- Seals the lead of a small servo where it leaves the case, under half a metre of water, and holds it against pull and push.
- Datum: centre of the slot on the outer face of the wall; z points into the case, x toward the case's end.
- Wall: 0.8 thick, with a round-ended slot 1.7 along x and 3.6 across.
- Lead: flat ribbon of three 0.9 mm wires at 0.95 pitch, joined by webs 0.3 thick. It runs along z, is bonded in, and bends toward +x outside.
- Inside: an end wall at x 0.85, and the next case part at z 1.7, which overhangs from x 0.65 outward.
- Outside: a recess 2.4 x 4.5, open below.
- It is fitted from inside by pulling the lead.
- 30,000 a year.

A pull on the lead, a push on it and water all have to be stopped by one small piece, so it needs to be soft and to grip on both sides of the wall. I press it from silicone.

The neck is 1.9 x 3.8 mm, 0.1 mm larger all round than the slot. That squeezes its 0.5 mm wall by a fifth. The hole copies the ribbon's own section, webs included, so no channel stays open between the wires.

Inside sits a head of 2.4 x 4.8 mm, which takes a pull. It is 0.95 mm high, 0.05 more than the room, so the next case part bears on it and holds it against a push. Toward the end wall the head has no ear; it stays flush with the neck and is squeezed 0.1 mm against that wall.

Outside, a barb stands out 0.2 mm. Its chamfered end lets it snap through the slot. The mouth flares by 0.2 mm to lead the ribbon in and let it bend.

The model, in FreeCAD:

```python
"""Grommet."""

import math
import FreeCAD as App
import Part
from FreeCAD import Vector

gasket_gap = 0.5
bottom_top = 4.0
middle_z = bottom_top + gasket_gap
play = 0.05
wire_d = 0.9
wire_pitch = 0.95
wire_web = 0.3
grommet_z = 2.8
grommet_wall = 0.5
grommet_neck = 0.8
grommet_ear = 0.5
barb_h, barb_out, barb_land, grommet_mouth = 0.6, 0.2, 0.2, 0.2
grommet_head = middle_z + play - grommet_z - grommet_neck


def grommet_section(grow=0.0, z=0.0):
    """The grommet's neck: a wall round the three wires of the lead."""
    r = wire_d / 2 + grommet_wall + grow
    y = wire_pitch
    return Part.Wire([
        Part.LineSegment(Vector(r, -y, z), Vector(r, y, z)).toShape(),
        Part.Arc(Vector(r, y, z), Vector(0, y + r, z), Vector(-r, y, z)).toShape(),
        Part.LineSegment(Vector(-r, y, z), Vector(-r, -y, z)).toShape(),
        Part.Arc(Vector(-r, -y, z), Vector(0, -y - r, z), Vector(r, -y, z)).toShape(),
    ])


def ribbon_section(z=0.0):
    """The ribbon's own section, which leaves no way between its wires."""
    r = wire_d / 2
    x = wire_web / 2
    y = math.sqrt(r**2 - x**2)  # where the web meets the middle wire
    y_outer = wire_pitch - y  # and where it meets the outer ones
    end = wire_pitch + r
    return Part.Wire([
        Part.Arc(Vector(x, -y, z), Vector(r, 0, z), Vector(x, y, z)).toShape(),
        Part.LineSegment(Vector(x, y, z), Vector(x, y_outer, z)).toShape(),
        Part.Arc(Vector(x, y_outer, z), Vector(0, end, z), Vector(-x, y_outer, z)).toShape(),
        Part.LineSegment(Vector(-x, y_outer, z), Vector(-x, y, z)).toShape(),
        Part.Arc(Vector(-x, y, z), Vector(-r, 0, z), Vector(-x, -y, z)).toShape(),
        Part.LineSegment(Vector(-x, -y, z), Vector(-x, -y_outer, z)).toShape(),
        Part.Arc(Vector(-x, -y_outer, z), Vector(0, -end, z), Vector(x, -y_outer, z)).toShape(),
        Part.LineSegment(Vector(x, -y_outer, z), Vector(x, -y, z)).toShape(),
    ])


# barb
barb = Part.Face(grommet_section(barb_out, -barb_h)).extrude(Vector(0, 0, barb_h))
bottom_edges = [e for e in barb.Edges if e.CenterOfMass.z < -barb_h + 0.01]
barb = barb.makeChamfer(barb_h - barb_land - play, bottom_edges)

neck = Part.Face(grommet_section()).extrude(Vector(0, 0, grommet_neck))

across = wire_d + 2 * grommet_wall
head_x = across + grommet_ear
head_y = across + 2 * wire_pitch + 2 * grommet_ear
head = Part.makeBox(head_x, head_y, grommet_head,
                    Vector(-grommet_ear / 2 - head_x / 2, -head_y / 2, grommet_neck))
upright_edges = [e for e in head.Edges if e.BoundBox.ZLength > grommet_head / 2]
head = head.makeFillet(grommet_ear, upright_edges)

grommet = barb.fuse(neck).fuse(head).removeSplitter()

ribbon = Part.Face(ribbon_section(-barb_h)).extrude(Vector(0, 0, barb_h + grommet_neck + grommet_head))
grommet = grommet.cut(ribbon)

# the mouth leads the ribbon in, and lets it bend
mouth_h = barb_h - barb_land
mouth_grow = grommet_mouth - grommet_wall
mouth_taper = mouth_h * grommet_mouth / (barb_h - barb_land - play)
mouth = Part.makeLoft([
    grommet_section(mouth_grow, -barb_h),
    grommet_section(mouth_grow - mouth_taper, -barb_h + mouth_h),
], True, True)
grommet = grommet.cut(mouth).removeSplitter()

result = grommet
Part.show(result)
```
